When an empty pallet truck pushes its forks into a pallet, two skids under each nose slide up onto the bottom board. A roller between them should then take over, so the fork rolls on.

- It turns on a fixed, zinc-plated steel sleeve, 20 mm across. The sleeve's axis is 26 mm above the floor.
- The skids are 40 mm apart, and their lower edges are 6 mm above the floor.
- The roller must reach below the skids, but stay at least 3 mm off the floor.
- Load: 300 N, at up to 0.3 m/s, for a few turns at each pallet.
- Dusty floors; nobody will grease it.
- 300 are needed each year.

Height decides the diameter. From an axis at 26 mm, 40 mm would only be level with the skids and 46 mm would reach the 3 mm limit. At 44 mm the roller stands 2 mm below the skids and 4 mm above the floor.

Acetal runs dry on a plated sleeve and doesn't mark boards. The load is small: 300/(20 × 38.5) = 0.4 MPa in the bore. No bearing or bush is needed.

The roller is 38.5 mm wide, so it has 1.5 mm of side play between the skids for weld tolerance and paint. Its bore is 20.2 mm.

It is turned from rod and needs no mould at this number. All edges have a 1 mm chamfer: outside so they don't catch on a board, inside so the roller slips onto its sleeve.

CAD program (FreeCAD, mm):

```python
"""Entry roller."""

import FreeCAD as App
import Part
from FreeCAD import Vector

ENTRY_D = 44
ENTRY_W = 38.5
PIN_D = 20


def lathe(profile):
    """A body turned about z from (radius, z) corners."""
    points = [Vector(r, 0, z) for r, z in profile]
    face = Part.Face(Part.makePolygon(points + points[:1]))
    return face.revolve(Vector(0, 0, 0), Vector(0, 0, 1), 360)


def sleeve(bore, d, z0, z1, c):
    """The section of a ring with all its edges chamfered."""
    r, R = bore / 2, d / 2
    return [(r + c, z0), (R - c, z0), (R, z0 + c), (R, z1 - c), (R - c, z1), (r + c, z1), (r, z1 - c), (r, z0 + c)]


roller = lathe(sleeve(PIN_D + 0.2, ENTRY_D, -ENTRY_W / 2, ENTRY_W / 2, 1))

result = roller
Part.show(result)
```
